About 3 kg of solenoid valves and electronics ride on a dispensing head in this housing, which opens to the front under a 1.5 mm lid and gets a welded sheet at each end. The datum is the middle of the rear face's lower edge. Two brackets behind have M5 threads at x ±147, heights 17 and 52. Inside lies an air manifold, 574 mm long, 34 deep and 32 high, with M4 threads in its underside at x 0 and ±240, 13.5 mm from its front; its air fitting, 13 mm across flats and standing out 14 mm, takes an 8 mm tube from behind and points to the rear at x = 120, 18 mm above that underside. The valves rise 38 mm above the manifold. Two circuit boards, 240 x 42 mm, stand on M3 spacers along the rear wall, centred at x ±164 and height 89, with holes at 0 and ±115 along and ±16 across. Signal cables enter from behind, between the boards. We build 120 a year.

Valves and boards must be reached from the front, so the housing is a channel on its side: one 2 mm DC01 blank with two bends, powder coated. It is 597 mm long, 115 mm high and 56.5 mm deep. The height follows the stack: the boards reach 110 mm, and the inside ends at 113. The manifold leaves 20.5 mm behind it for fitting and wiring.

The rear wall carries the load on four 5.5 mm holes at the brackets. Three 4.5 mm holes in the bottom hold the manifold from below, so its screws stay reachable with the valves in place.

Twelve 4.2 mm holes take pressed spacers. The air fitting ends 6.5 mm short of the rear wall; a 20 mm hole lets its 8 mm tube through, with 6 mm to spare all round. The cable window is 76 x 30 mm, which fits the 88 mm between the boards.

At both ends the front edges are notched by 2 mm, to clear the bend of the end sheets. Other cut edges are chamfered 0.25 mm; round holes stay square, to seat the spacers.

The part in CadQuery (millimetres):

```python
"""Head box."""

import cadquery as cq


def pair(half, middle=0):
    return (middle - half, middle + half)


CLEAR = {3: 3.4, 4: 4.5, 5: 5.5, 6: 6.6, 8: 9, 10: 11}
SKIN, SHEET = 1.5, 2
SHEET_BREAK = 0.25  # chamfer on the cut edges of the sheets that a hand meets
Z_BASE_W = 306
BRACKET_T = 12
BRACKET_X = (Z_BASE_W - BRACKET_T) / 2
BRACKET_FRONT_Z = (88, 123)
BOX_W = 600
BOX_D = 58
BOX_H = 115
BOX_Z = 71
GALLERY_AT = (23, 18)
SOLENOID_Y = 13.5
INLET_X = 120
MANIFOLD_SCREW_X = (-240, 0, 240)
BOARD_X = 164
BOARD_Z = 89
BOARD_HOLES = [(x, z) for x in (-115, 0, 115) for z in pair(16)]


def back_holes(d, spots):
    """Cutters through the back sheet, at (x, z)."""
    return cq.Workplane("XZ").pushPoints(spots).circle(d / 2).extrude(SHEET)


def is_rim(edge):
    """Edges of the outline and openings, without the bend lines and the edges across the sheet."""
    center = edge.Center()
    depth = min(-center.y, center.z, BOX_H - center.z)
    bend_line = edge.Length() > length - SHEET
    across = abs(depth - SHEET / 2) < 0.01
    return not bend_line and not across


front = SKIN - BOX_D
length = BOX_W - 2 * SKIN

# bent sheet, with an inner radius of one thickness
inside = (
    cq.Workplane("XY")
    .box(length, -front - SHEET, BOX_H - 2 * SHEET, centered=(True, False, False))
    .translate((0, front, SHEET))
    .edges("|X and >Y")
    .fillet(SHEET)
)
box = (
    cq.Workplane("XY")
    .box(length, -front, BOX_H, centered=(True, False, False))
    .translate((0, front, 0))
    .edges("|X and >Y")
    .fillet(2 * SHEET)
    .cut(inside)
)

# clears the bend of the end
box = box.cut(
    cq.Workplane("XY")
    .pushPoints([(x, front) for x in pair(length / 2)])
    .rect(2 * SHEET, 2 * SHEET)
    .extrude(BOX_H)
)

# way for the signal cables
box = box.cut(
    cq.Workplane("XZ")
    .center(0, BOARD_Z)
    .rect(76, 30)
    .extrude(SHEET)
    .edges("|Y")
    .fillet(6)
)

box = box.edges().filter(is_rim).chamfer(SHEET_BREAK)

# Round holes stay square, to seat the pressed spacers.
bracket_spots = [(x, z - BOX_Z) for x in pair(BRACKET_X) for z in BRACKET_FRONT_Z]
standoff_spots = [(side + x, BOARD_Z + z) for side in pair(BOARD_X) for x, z in BOARD_HOLES]
box = (
    box.cut(back_holes(CLEAR[5], bracket_spots))
    .cut(
        cq.Workplane("XY")
        .pushPoints([(x, front + SOLENOID_Y) for x in MANIFOLD_SCREW_X])
        .circle(CLEAR[4] / 2)
        .extrude(SHEET)
    )
    .cut(back_holes(4.2, standoff_spots))
    .cut(back_holes(20, [(INLET_X, SHEET + GALLERY_AT[1])]))
)

result = box
```
